- Closes the back of a drone's camera ball and carries off heat: 3 W from a video encoder and 4 W from a camera, both led to its inner face.
- Datum: ball centre; x forward, tilt axis y.
- Seat: a flat ledge at x -64 round a 60 mm opening, in two plastic shells that meet at y 0. Both have bosses for 2.2 mm tapping screws on radius 33.5, 30° above and below the y axis.
- Behind the ball a fixed part begins at x -77.5, so nothing may leave a sphere of 77 mm radius. The shells' own radius is 75.5 mm.
- Air: downwash and flight wind. Rain, sun, up to 40 °C.
- 200 a year.

Seven watts in a closed ball need a metal way out, and the fixed part behind leaves little depth. I mill the sink from 6061 plate: a 76 mm disc with a 1.2 mm base, and fins that end on the shells' 75.5 mm sphere. It keeps the ball round and turns freely.

Eleven fins, 1 mm thick at 5 mm pitch, leave 4 mm gaps for the cutter. They are up to 10.3 mm high and run upright when the camera looks level, along the downwash. Fins and base give about 130 cm², three times the bare disc. At 30 W/m²K, assumed for moving air, 7 / (30 x 0.013) is about 18 K above the air. Sun comes on top, so it needs a hot-day test.

The fins stop 25 mm from the middle, which leaves both edges free for the four screw heads. The screws also tie the two shells together, and the flat base beds in sealant on the ledge.

The model, in CadQuery:

```python
"""Heat sink. Bedded in sealant on both shells, which its screws tie together. The fins end on the ball's sphere.
The origin is in the ledge, 64 mm behind the ball's centre; Z points backward, and X along the brief's y."""

import math
import cadquery as cq

BALL_R = 75.5
SINK_X, SINK_D, SINK_BASE, SINK_FIN, SINK_PITCH, SINK_FINS = -64, 76, 1.2, 1, 5, 11
SINK_SCREW_D = 2.5
SINK_SCREW_R = 33.5
SINK_SCREW_ANGLES = (30, 150, 210, 330)
SINK_H = BALL_R + SINK_X

SINK_SCREWS = [
    (SINK_SCREW_R * math.cos(math.radians(a)), SINK_SCREW_R * math.sin(math.radians(a)))
    for a in SINK_SCREW_ANGLES
]

# A sphere with its poles on the tilt axis
ball = cq.Workplane("YZ", origin=(0, 0, SINK_X)).sphere(BALL_R)

fins = (
    cq.Workplane("XY")
    .rarray(SINK_PITCH, 1, SINK_FINS, 1)
    .rect(SINK_FIN, SINK_D)
    .extrude(SINK_H)
    .intersect(cq.Workplane("XY").circle(SINK_D / 2).extrude(SINK_H))
)

result = (
    cq.Workplane("XY")
    .circle(SINK_D / 2)
    .extrude(SINK_BASE)
    .union(fins, clean=False)
    .intersect(ball, clean=False)
    .pushPoints(SINK_SCREWS)
    .circle(SINK_SCREW_D / 2)
    .cutThruAll(clean=False)
)
```
